A hollow beam carries leads into a sealed electronics housing; its end needs a closure that keeps water out of both. Origin: centre of the beam's end face, in mm.

- Beam 28.6 wide, 50.8 high. Chambers 47.6 high: one from x -12.7 to 2.0, which a bolt's spacer of 7.9 diameter crosses from top to bottom, centred 12 inside the beam's end, and a lead duct from 3.2 to 12.7.
- Leads in the duct, at x 7.9: 6.5 diameter at heights ±13.5, 4.5 at ±5.8, 2.5 at 0.
- The beam's end stands in a housing channel 29.0 wide at the top and 30.0 at the bottom. The ceiling is level with the beam's top. Below, the channel is open, and the edge of the housing's floor stands 4 beyond the beam's end.
- IP65, field chemicals, frost. Fitted by hand before the beam goes in.
- 12,000 a year, the same at every beam end.

There are two leaks to close: along the leads, and round the beam's end. One EPDM pressing does both.

A collar 31.2 x 52.4 mm lies on the beam's end. The channel squeezes it by 1.1 mm a side at the top and about 0.6 mm at the bottom, and the ceiling by 0.8 mm. Below, where the channel is open, the collar's 4.5 mm thickness presses about 0.5 mm against the floor's edge.

Two plugs reach 6 mm into the chambers, which leaves 2 mm to the bolt's spacer. They start 0.3 mm oversize all round and taper by 4 degrees, so their tips enter freely. The plug for the spacer's chamber is hollowed to a 2.4 mm rim at its tip, which lets it give as it is pushed in. The other has five holes, each 0.2 mm under its lead, with at least 2.4 mm of rubber between neighbours. A knife slit to each hole lets the leads in.

The model, in CadQuery:

```python
"""Beam bung."""

import cadquery as cq

BEAM_W = 28.575
BEAM_H = 50.8
BEAM_WALL = 1.6
BEAM_IN = 124
BEAM_X = BEAM_IN + BEAM_W / 2
BEAM_WEB = 1.2
DUCT_W = 9.5
DUCT_X = BEAM_IN + BEAM_W - BEAM_WALL - DUCT_W / 2
BEAM_SEAL, BEAM_SQUEEZE = 4, 0.8  # the collar of the bung in each end of a beam
FEED_D = 6.5
POWER_D = 4.5
SIGNAL_D = 2.5
BUNG_GRIP = 0.2
DUCT_WAYS = [(FEED_D, 13.5), (FEED_D, -13.5), (POWER_D, 5.8), (POWER_D, -5.8), (SIGNAL_D, 0)]  # from the beam's middle


def oblong(width, height, radius):
    """A rectangle with its corners rounded."""
    return cq.Sketch().rect(width, height).vertices().fillet(radius)


def make_beam_bung():
    # Its collar lies on the beam's end at z = 0, and its plugs point down. A knife slit to each hole lets the lead in
    half, high = BEAM_W / 2 + BEAM_SQUEEZE + 0.5, BEAM_H / 2 + BEAM_SQUEEZE
    bung = cq.Workplane("XY").placeSketch(oblong(2 * half, 2 * high, 0.6)).extrude(BEAM_SEAL + 0.5)

    # Two chambers: the inner one, toward -x, takes bolts and screws, the outer one the leads.
    deep, wide = BEAM_H - 2 * BEAM_WALL, BEAM_W - 2 * BEAM_WALL - BEAM_WEB - DUCT_W
    duct_x = DUCT_X - BEAM_X
    inner_x = BEAM_WALL + (wide - BEAM_W) / 2
    for x, width in [(duct_x, DUCT_W), (inner_x, wide)]:
        plug = (
            cq.Workplane("XY", origin=(x, 0, 0))
            .placeSketch(oblong(width + 0.6, deep + 0.6, 1.2))
            .extrude(-6, taper=4)
        )
        bung = bung.union(plug)

    pocket = (
        cq.Workplane("XY", origin=(inner_x, 0, -6))
        .placeSketch(oblong(wide - 5, deep - 5, 1))
        .extrude(7, taper=3)
    )
    bung = bung.cut(pocket)

    for d, y in DUCT_WAYS:
        bung = bung.cut(cq.Workplane("XY", origin=(duct_x, y, -7)).circle((d - BUNG_GRIP) / 2).extrude(13))
    return bung


result = make_beam_bung()
```
